This is the outer of two side plates, 32 mm apart, that form the upper thigh of a powered leg. All positions are from the hip axis, x to the rear and y up, in mm. It holds a 15 mm hip pin at the origin and 12 mm bearing bushes for three gear shafts at (0, -63), (-8.3, -91.8) and (-36.6, -104.5). A cover disc takes four M5 screws on an 18.5 mm radius. M6 screws at (0, -170) and (0, -190) clamp the thigh tube, and an M5 screw at (19, -107) ties the plates. A small circuit board sits on M3 screws at (-37, -121) and (-26, -171). An M5 button screw at (14, -127), in the inner plate, must be reached from outside, and the gears must be greased without dismantling, through holes that 12 mm rubber plugs close. A sensor's cable passes through at (23, -88), in a grommet for an 11 mm hole. The hip's toothed sector, 49.5 mm in radius about the hip axis, turns 1 mm behind the plate. The tube brings up to 130 N m in the plates' plane. Four a year, both legs alike.

Gear centres decide how this plate is made. The outline is laser-cut from 6 mm 7075-T6, then every seat and hole follows in one set-up on the mill, so that pin and shafts keep their distances.

The outline is a 76 mm round head that tapers to a foot about 37 mm wide at the lower tube screw. If this plate took all 130 N m there, the stress would be 130,000 / (6 × 37² / 6) = 95 MPa. The two M6 screws, 20 mm apart, would bear with 6,500 / (6 × 6) = 181 MPa. Their holes are only 0.1 mm over size, as they carry torque.

An 11 mm hole lets the 9.5 mm head of the inner screw through. Two 12 mm holes open onto the gears for grease, and an 11 mm one passes a cable. The rear edge stays solid, though three open holes of 9 and 10 mm there would save about 4 g. Behind a 9 mm one at (32, -33) the sector's teeth would sweep past 7 mm from the plate's outer face, where a round opening of 8 to 10 mm needs 20 mm to keep a finger safe (ISO 13857). All holes run square through the plate, so one drawing serves both legs, turned over.

The part in FreeCAD (millimetres):

```python
"""Outer thigh plate."""

import FreeCAD as App
import Part
from FreeCAD import Vector
from math import cos, radians, sin, sqrt, tan

BACK_Z = Vector(0, 0, -1)
CLEAR = {2.5: 2.9, 3: 3.4, 4: 4.5, 5: 5.5, 6: 6.6}
FITTED = {5: 5.1, 6: 6.1}  # for screws that carry a joint's torque in shear
LEAD_IN = 0.4


def polar(r, angle, about=(0, 0)):
    return about[0] + r * cos(radians(angle)), about[1] + r * sin(radians(angle))


def down(spots, d, kind="drill"):
    return [(x, y, d, kind) for x, y in spots]


SPUR_M = 1.5
SECTOR_TEETH = 64
IDLER_TEETH = 20
PINION_M = 1
PINION_TEETH = 18
GEAR_TEETH = 44
TRAIN = (270, 254, 204)  # the way from each gear to the next
IDLER_AT = polar(SPUR_M * (SECTOR_TEETH + IDLER_TEETH) / 2, TRAIN[0])
LAYSHAFT_AT = polar(SPUR_M * IDLER_TEETH, TRAIN[1], IDLER_AT)
PINION = polar(PINION_M * (GEAR_TEETH + PINION_TEETH) / 2, TRAIN[2], LAYSHAFT_AT)
HIP_DISC_SCREWS = [polar(18.5, a) for a in range(0, 360, 90)]
PLATE_T = 6
PLATE_HEAD = ((4, 0), 38)
OUTER_OUTLINE = [(42, 0), (40, -52), (20, -203), (-15, -203), (-16, -186), (-32, -178), (-48, -116), (-48, -95), (-28, -80), (-34, 0)]
SIGHT_HOLES = [((-12, -47), 12), ((-15, -74), 12), ((23, -88), 11)]  # two plugs and a grommet close them; an open hole here would let a finger into the gears
SPACER_AT, SHELL_SCREW_AT, CLAMP_SCREWS, TAG_POSTS = (19, -107), (14, -127), [(0, -170), (0, -190)], [(-37, -121), (-26, -171)]
PLATE_HOLES = [*down([(0, 0)], 15, "ream"), *down([IDLER_AT, LAYSHAFT_AT], 12, "ream")]
OUTER_HOLES = [*PLATE_HOLES, *down([PINION], 12, "ream"), *down(HIP_DISC_SCREWS, 5, "tap"), *down(TAG_POSTS, 3, "tap"),
               *down([SPACER_AT], CLEAR[5]), *down(CLAMP_SCREWS, FITTED[6])]


def unit(v):
    return v * (1 / v.Length)


def plate_outline(points, inside, outside):
    """The plate's face, with its inside and outside corners rounded."""
    pts = [Vector(x, y, 0) for x, y in points]
    head, head_r = Vector(*PLATE_HEAD[0], 0), PLATE_HEAD[1]

    # the front edge leaves the head at a slight corner, which stays sharp
    along = unit(pts[1] - pts[0])
    front = pts[0] + along * (2 * (head - pts[0]).dot(along))

    edges, start = [], front
    for before, at, after in zip(pts, pts[1:], pts[2:]):
        r = outside if (at - before).cross(after - at).z < 0 else inside
        a, b = unit(before - at), unit(after - at)
        half = a.getAngle(b) / 2
        p, q = at + a * (r / tan(half)), at + b * (r / tan(half))
        middle = at + unit(a + b) * (r / sin(half) - r)
        edges += [Part.LineSegment(start, p), Part.Arc(p, middle, q)]
        start = q

    # the rear edge runs into the head through an inside round
    along = unit(pts[-1] - pts[-2])
    out = Vector(-along.y, along.x, 0)
    w = pts[-1] + out * inside - head
    s = -w.dot(along) - sqrt(w.dot(along) ** 2 - w.dot(w) + (head_r + inside) ** 2)
    p = pts[-1] + along * s
    centre = p + out * inside
    q = head + unit(centre - head) * head_r
    middle = centre + unit((p + q) * 0.5 - centre) * inside
    edges += [Part.LineSegment(start, p), Part.Arc(p, middle, q),
              Part.Arc(q, head + Vector(0, head_r, 0), front)]
    return Part.Face(Part.Wire([e.toShape() for e in edges]))


side = plate_outline(OUTER_OUTLINE, 5, 4)
windows = [*SIGHT_HOLES, (SHELL_SCREW_AT, 11)]
holes = OUTER_HOLES

plate = side.extrude(Vector(0, 0, PLATE_T))
for (x, y), d in windows:
    plate = plate.cut(Part.makeCylinder(d / 2, PLATE_T, Vector(x, y, 0)))
for x, y, d, kind in holes:
    top = Vector(x, y, PLATE_T)
    plate = plate.cut(Part.makeCylinder(d / 2, PLATE_T, top, BACK_Z))
    if kind == "ream":
        plate = plate.cut(Part.makeCone(d / 2 + LEAD_IN, d / 2, LEAD_IN, top, BACK_Z))

result = plate
Part.show(result)
```
